A drone's battery pack is a metal U closed by this piece on the side that plugs into the aircraft. Datum: centre of its outer face, x into the pack, y along it, z up; mm.

- The U is 108 high inside. End caps close the pack at y = ±102, and their spigots fill the last 12 at each end.
- The cells start at x = 18.
- A power connector sits inside, centred at z = −16: body 18 × 60 × 12, ears to y = ±17, M3 screws at y = ±12. Its nose, 10.4 × 54, round at the top and square below, points out. Plugging in pushes it inward with about 100 N, which must not reach the cells.
- A manager board screws on at y = 54, z = 2 and −34 (M3).
- Two 10 mm leads (x = 8.5, z = 0 and −32) and a 3 mm signal lead run from board to connector.
- It must insulate. 200 a year.

Insulation, ribs, a keyed opening and cross holes in one piece point to nylon. At 200 a year I print it in PA12 powder, which needs no tool and no draft.

The panel is 2 mm thick. Flanges along its top and bottom reach 15.5 in and are bonded to the U; they stop short of the end caps' spigots. Two ribs, 2.5 thick and just outside the connector's ears, run from flange to flange. They take the plug's push to the U and end 2.5 short of the cells. With 50 N on each over a span of 104, a solid rib carries 1,300 N mm / 100 mm³ = 13 MPa. The rib towards the manager is pierced for the leads, and there the stress is two to three times as high, still under the nylon's strength.

The opening follows the nose with 0.3 play all round, so the panel repeats the connector's key.

The model, in build123d:

```python
"""Pack back. Its flanges are bonded along the shell and its rim on the ends. Two ribs take the connector's thrust to the flanges, clear of the cells."""

from build123d import *

UP = (Align.CENTER, Align.CENTER, Align.MIN)
X = Vector(1, 0, 0)
Y = Vector(0, 1, 0)
SIDES = (1, -1)
CLEAR = {2.5: 2.9, 3: 3.4, 4: 4.5, 5: 5.5, 6: 6.6, 12: 12.3}
BOND = 0.1
SLIP = 0.3
PRINTED_LEAD = 1
PANEL_T = 1
MODULE_SCREWS = 36
PACK_L = 224
PACK_H = 110
PACK_END = 10
PACK_LAP = 12
BACK_T, BACK_DEPTH, BACK_RIB, BACK_RIB_Y = 2, 15.5, 2.5, 18
CONNECTOR_Z = -16
POLE_PITCH = 32
NOSE = (10.4, 54)
SOCKET_SCREWS = 24
MANAGER_Y = 54
PACK_LEAD_D = 10
PACK_LEAD_X = 8.5
SIGNAL_D = 3


def frame(at, way):
    """A place whose z points along way."""
    return Location(Plane(Vector(at), z_dir=Vector(way)))


def bore(at, way, d, depth):
    with Locations(frame(at, way)):
        Cylinder(d / 2, depth, align=UP, mode=Mode.SUBTRACT)


def cross_bore(at, way, d, length):
    """A hole that reaches equally far to both sides of at."""
    with Locations(frame(at, way)):
        Cylinder(d / 2, length, mode=Mode.SUBTRACT)


def block(x, y, z, mode=Mode.ADD):
    """A box between the limits x, y and z."""
    with Locations((sum(x) / 2, sum(y) / 2, sum(z) / 2)):
        Box(abs(x[1] - x[0]), abs(y[1] - y[0]), abs(z[1] - z[0]), mode=mode)


def keyed(grow):
    """The connector's nose seen along its axis: round at the plus pole, square at the minus pole."""
    with BuildSketch() as section:
        Rectangle(NOSE[0] + 2 * grow, NOSE[1] + 2 * grow)
        fillet(section.vertices().group_by(Axis.Y)[-1], NOSE[0] / 2 + grow - 0.2)
        fillet(section.vertices().group_by(Axis.Y)[0], 1.5 + grow)
    return section.sketch


ON_BACK = Location(Plane((BACK_T, 0, CONNECTOR_Z), x_dir=-Y, z_dir=-X))

high, long = PACK_H / 2 - PANEL_T - BOND, PACK_L / 2 - PACK_END
with BuildPart() as back:
    block((0, BACK_T), (-long, long), (-high, high))
    for side in SIDES:
        block((0, BACK_DEPTH), (PACK_LAP + SLIP - long, long - PACK_LAP - SLIP), (side * (high - BACK_T), side * high))
    chamfer([edge for edge in back.edges().group_by(Axis.X)[-1].filter_by(Axis.Y) if abs(edge.center().Z) > high - 1], PRINTED_LEAD)
    for side in SIDES:
        block((0, BACK_DEPTH), (side * BACK_RIB_Y, side * (BACK_RIB_Y + BACK_RIB)), (BACK_T - high, high - BACK_T))
    for side in SIDES:
        cross_bore((PACK_LEAD_X, BACK_RIB_Y, CONNECTOR_Z + side * POLE_PITCH / 2), Y, PACK_LEAD_D + 0.5, 3 * BACK_RIB)
        bore((0, side * SOCKET_SCREWS / 2, CONNECTOR_Z), X, CLEAR[3], BACK_T)
        bore((0, MANAGER_Y, CONNECTOR_Z + side * MODULE_SCREWS / 2), X, CLEAR[3], BACK_T)
    cross_bore((PACK_LEAD_X + 2, BACK_RIB_Y, CONNECTOR_Z), Y, SIGNAL_D + 2, 3 * BACK_RIB)
    extrude(keyed(SLIP).moved(ON_BACK), BACK_T, dir=-X, mode=Mode.SUBTRACT)

result = back.part
```
